- Joins a removable pan-tilt camera head to the top tube of a 10.5 m mast.
- Tube: 25 mm outside, 1.2 mm wall. Two 4.5 mm holes lie 9 mm below its mouth, 90° apart, for M4 × 8 button screws.
- The head has a spigot 15.95 mm across and 18 mm long under a flange 32 mm across. A neck, 14 mm across and 7 mm wide, is centred 10 mm below the flange.
- The flange has a 3.2 mm hole, 12.5 mm from the axis, for clocking the head. It is 3 mm thick, and nothing may stand above it.
- Fitted and removed by hand at every job, with an M6 × 12 thumb screw.
- Loads: 1.9 kg, about 1 N·m of overhang, and 1 N·m of twist when the camera is knocked.
- Rain. Quantity 130 a year.

Nearly every surface is round about one axis, so this is a turned 6061 piece, then drilled, tapped and painted with the fits masked.

A plug 22.2 mm across goes 35 mm into the tube. Its 0.4 mm of play lets it enter raw tube, and two M4 screws on one side then draw it against the wall. The 36 mm head rests on the tube's mouth, which takes the weight.

The socket is 16 mm across and 19 mm deep, 1 mm more than the spigot, so the flange seats on the face. An M6 thread enters 10 mm below that face and puts the thumb screw in the middle of the neck. Half a turn slack, the screw still keeps the head from lifting off.

Twist goes to a 3 mm dowel, pressed into a reamed hole at 12.5 mm radius: 1 N·m / 12.5 mm = 80 N, or 11 MPa of shear. It stands 2.5 mm proud, within the flange's 3 mm.

CAD program (build123d, mm):

```python
"""Tip fitting."""

from collections import namedtuple
from math import cos, radians, sin
from build123d import *

Z = Vector(0, 0, 1)
ON_FLOOR = (Align.CENTER, Align.CENTER, Align.MIN)
FINE_PITCH = {10: 0.75}
PITCH = {2: 0.4, 2.5: 0.45, 3: 0.5, 4: 0.7, 5: 0.8, 6: 1.0, **FINE_PITCH}
Bore = namedtuple("Bore", "at way d depth kind blind sink", defaults=("drill", False, 0))


def polar(r, angle, z=0.0):
    return Vector(r * cos(radians(angle)), r * sin(radians(angle)), z)


def radial(r, angle, z, d, depth, kind="drill", sink=0):
    """A hole that enters a round piece at radius r and points at its axis."""
    return Bore(polar(r, angle, z), polar(-1, angle), d, depth, kind, False, sink)


def pilot(hole):
    """Diameter and depth of the drilled hole that a blind thread or reamed hole is cut in."""
    return (hole.d - PITCH[hole.d], hole.depth + 2 * PITCH[hole.d]) if hole.kind == "tap" else (round(hole.d - 0.2, 1), hole.depth + 0.5)


def steps(z, *runs, edge=0.4, inside=False):
    """(r, z) points of a stepped outside or bore that starts at z; a run is (diameter, end). Free edges get a lead-in."""
    way, points = -1 if inside else 1, []
    sizes = [way * d / 2 for d, _ in runs]
    groove = [0 < k < len(runs) - 1 and sizes[k - 1] > sizes[k] < sizes[k + 1] for k in range(len(runs))]
    for k, (d, end) in enumerate(runs):
        lead = [edge if not 0 <= n < len(runs) else 0 if groove[n] else min(edge, max(sizes[k] - sizes[n], 0) / 2) for n in (k - 1, k + 1)]
        first, last = (c if d and c >= 0.15 else 0 for c in lead)
        points += [(d / 2 - way * first, z)] * bool(first) + [(d / 2, z + first), (d / 2, end - last)] + [(d / 2 - way * last, end)] * bool(last)
        z = end
    return points


SOCKET_PLAY = 0.4
DOWEL_D = 3
DOWEL_PRESS = 0.02
TUBES = tuple((d, 1.2) for d in (69, 63, 57, 51, 45, 40, 35, 30, 25))  # diameter, wall
TIP_D = 36
TIP_H = 20
TIP_PLUG = 35
TIP_SCREW_AT = -9
SPIGOT_D = 16
CLOCK_R = 12.5
TIP_SCREW_AZIMUTHS = (45, 135)  # two screws draw the plug against the tube's wall
TIP_PLUG_D = TUBES[-1][0] - 2 * TUBES[-1][1] - SOCKET_PLAY
TIP_OUT = steps(-TIP_PLUG, (TIP_PLUG_D, 0), (TIP_D, TIP_H), edge=0.8)
TIP_IN = steps(-TIP_PLUG, (0, 1), (SPIGOT_D, TIP_H), edge=0.6, inside=True)
SHAFT_FLANGE_Z = -18
NECK_Z = SHAFT_FLANGE_Z - 10
TIP_LOCK_Z = TIP_H + NECK_Z - SHAFT_FLANGE_Z
TIP_DOWEL = Bore(polar(CLOCK_R, -90, TIP_H), -Z, DOWEL_D - DOWEL_PRESS, 5.5, "ream", True)
TIP_HOLES = [radial(TIP_D / 2, 90, TIP_LOCK_Z, 6, 11, "tap"), TIP_DOWEL, *(radial(TIP_PLUG_D / 2, a, TIP_SCREW_AT, 4, 7.5, "tap")._replace(blind=True) for a in TIP_SCREW_AZIMUTHS)]


def rod(at, way, d, length, mode=Mode.ADD):
    with Locations(Plane(Vector(at), z_dir=way)):
        Cylinder(d / 2, length, align=ON_FLOOR, mode=mode)


def drill(holes):
    for hole in holes:
        rod(hole.at, hole.way, hole.d, hole.depth, Mode.SUBTRACT)
        if hole.kind in ("tap", "ream") and hole.blind:
            rod(hole.at, hole.way, *pilot(hole), Mode.SUBTRACT)
        if hole.sink:
            with Locations(Plane(hole.at, z_dir=hole.way)):
                Cone(hole.sink / 2, hole.d / 2 - 0.1, (hole.sink - hole.d) / 2 + 0.1, align=ON_FLOOR, mode=Mode.SUBTRACT)


def half_section(outside, inside=None):
    inside = inside or [(0, outside[0][1]), (0, outside[-1][1])]
    with BuildSketch(Plane.XZ) as section:
        Polygon(*outside, *inside[::-1], align=None)
    return section.sketch


outside = TIP_OUT
inside = TIP_IN
holes = TIP_HOLES

with BuildPart() as piece:
    revolve(half_section(outside, inside), Axis.Z)
    drill(holes)

result = piece.part
```
